The turning head of a reception robot needs a floor that carries its dome and a loudspeaker. Make it light.

Datum: head axis and this part's underside; 0° is to the robot's left, 90° to the rear.
- Turntable ring below: four M5 on a 258 mm circle, at 0°, 90° and so on.
- Drive: a 6 mm pin at 30 mm radius, at 90°, up to 6 N m. Its hub may be up to 2 mm off the turntable's axis along that radius. Leads rise through the hub's 18 mm bore.
- Dome: inner radius 255.7 mm at its rim, 1 mm up; from there its wall leans in by 1.5°. Four pegs at 236 mm radius, at 45°, 135° and so on: 7.2 mm thick, with heads 13 mm wide whose upper faces lie 3.5 mm below the dome's blocks. They lock by a 4° turn.
- Two 3.5 mm tapping screws through the dome at 70° and 110° stop it turning back. The body's collar hides the lowest 57 mm there.
- Loudspeaker: 78 mm square, holes 62 mm apart, centred 197 mm ahead.
- Two a year.

A flat disc does nearly all of this, so I laser-cut one from 3 mm 5052 sheet and bend up only what the locking screws need. The disc's radius is 246 mm, which leaves almost 10 mm to the dome.

Each peg has a keyhole: a 14 mm mouth for the head, then an 8 mm slot curved over 4° round the axis. The 3 mm sheet leaves the pegs 0.5 mm of play.

The pin drives in a radial slot, 6.1 mm wide with 4 mm of free length. An off-centre hub therefore turns the head without forcing the turntable. At 6 N m the pin presses with 200 N on 6 × 3 mm, or 11 MPa.

Two tabs, 20 mm wide and 79 mm high, follow the dome's wall. Their screws sit 70 mm up, where a driver reaches them above the collar.

Thirteen 76 mm holes take off about 0.47 kg. A 70 mm opening lets the loudspeaker sound downward. The plate is painted black with the pin's slot masked, since 0.06 mm of paint on each side would use up the pin's 0.1 mm of play.

CAD program (CadQuery, mm):

```python
"""Head plate."""

import math
import cadquery as cq

DECK_Z = 955
HEIGHT = 1300
SHELL = 3
DOME_R, DOME_RIM_Z, DOME_WALL, DOME_DRAFT = 256, 965, 2.5, 1.5
PLATE = 3  # thickness of the sheet
SHAFT_BORE = 18
DOWEL_D = 6
TURNTABLE_H = 12
TURNTABLE_CIRCLES = (286, 258)
TOP_Z = DECK_Z - SHELL
HEAD_Z = TOP_Z + TURNTABLE_H
HUB_PIN_R = 30
HEAD_PLATE_R, DOME_PEG_R, DOME_PEGS, DOME_SCREWS, DOME_SCREW_Z = 246, 236, (45, 135, 225, 315), (70, 110), 1034
KEYHOLE = (8, 14)
DOME_TWIST = 4
SPEAKER_AT, SPEAKER_PITCH = (0, -197), 62
CLEAR = {3: 3.4, 3.5: 4, 4: 4.5, 5: 5.5, 6: 6.6, 8: 9, 10: 11, 14: 15}
PILOT = {2.9: 2.3, 3.5: 2.8, 4.8: 3.8}


def polar(radius, angles):
    return [(radius * math.cos(math.radians(a)), radius * math.sin(math.radians(a))) for a in angles]


def square(pitch, at=(0, 0)):
    return [(at[0] + a * pitch / 2, at[1] + b * pitch / 2) for a in (-1, 1) for b in (-1, 1)]


def tan(degrees):
    return math.tan(math.radians(degrees))


DOME_CENTRE = HEIGHT - DOME_R - DOME_RIM_Z
DOME_RIM_R = DOME_R / math.cos(math.radians(DOME_DRAFT)) + DOME_CENTRE * tan(DOME_DRAFT)


def rim_tab(root, cone_r, taper, t, top):
    """A tab bent up from a disc's edge, to lie inside a cone of cone_r at the disc's underside."""
    c, s = math.cos(math.radians(taper)), math.sin(math.radians(taper))
    outside = math.sqrt(cone_r ** 2 - 10 ** 2)
    end = outside - t / 2 / c - top * tan(taper)  # middle of the sheet at the top
    inner = (outside - t / c - t * tan(taper), t)
    return (
        cq.Workplane("XZ")
        .polyline([
            (root - 10, 0),
            (outside, 0),
            (end + t / 2 * c, top + t / 2 * s),
            (end - t / 2 * c, top - t / 2 * s),
            inner,
            (root - 10, t),
        ])
        .close()
        .extrude(10, both=True)
        .edges(cq.selectors.NearestToPointSelector((inner[0], 0, inner[1])))
        .fillet(t)
        .edges(cq.selectors.NearestToPointSelector((outside, 0, 0)))
        .fillet(2 * t)
    )


rim = DOME_RIM_Z - HEAD_Z

plate = (
    cq.Workplane("XY")
    .circle(HEAD_PLATE_R)
    .pushPoints([(0, 0)])
    .circle(SHAFT_BORE / 2 + 2)
    .pushPoints([(0, HUB_PIN_R)])  # the hub's pin drives here, so hub and turntable need not be in line
    .slot2D(4 + DOWEL_D + 0.1, DOWEL_D + 0.1, 90)
    .pushPoints(polar(TURNTABLE_CIRCLES[1] / 2, range(0, 360, 90)))
    .circle(CLEAR[5] / 2)
    .pushPoints(polar(80, DOME_PEGS) + polar(193, range(-30, 211, 30)))
    .circle(76 / 2)
    .pushPoints([SPEAKER_AT])
    .circle(70 / 2)
    .pushPoints(square(SPEAKER_PITCH, SPEAKER_AT))
    .circle(PILOT[3.5] / 2)
    .extrude(PLATE)
)

outer = polar(DOME_PEG_R + KEYHOLE[0] / 2, (0, DOME_TWIST / 2, DOME_TWIST))
inner = polar(DOME_PEG_R - KEYHOLE[0] / 2, (0, DOME_TWIST / 2, DOME_TWIST))
keyhole = (
    cq.Workplane("XY")
    .moveTo(*outer[0])
    .threePointArc(outer[1], outer[2])
    .tangentArcPoint(inner[2], relative=False)
    .threePointArc(inner[1], inner[0])
    .tangentArcPoint(outer[0], relative=False)
    .close()
    .extrude(PLATE)
    .union(
        cq.Workplane("XY")
        .pushPoints(polar(DOME_PEG_R, [DOME_TWIST]))
        .circle(KEYHOLE[1] / 2)
        .extrude(PLATE)
    )
)
for angle in DOME_PEGS:
    plate = plate.cut(keyhole.rotate((0, 0, 0), (0, 0, 1), angle))

screw_z = DOME_SCREW_Z - DOME_RIM_Z
screw_plane = cq.Plane(
    origin=(DOME_RIM_R - screw_z * tan(DOME_DRAFT), 0, rim + screw_z),
    xDir=(0, 1, 0),
    normal=(1, 0, tan(DOME_DRAFT)),
)
tab = rim_tab(
    HEAD_PLATE_R,
    DOME_RIM_R - DOME_WALL + rim * tan(DOME_DRAFT),
    DOME_DRAFT,
    PLATE,
    DOME_SCREW_Z - HEAD_Z + 9,
).cut(cq.Workplane(screw_plane).circle(PILOT[3.5] / 2).extrude(-8))
for angle in DOME_SCREWS:
    plate = plate.union(tab.rotate((0, 0, 0), (0, 0, 1), angle))

result = plate
```
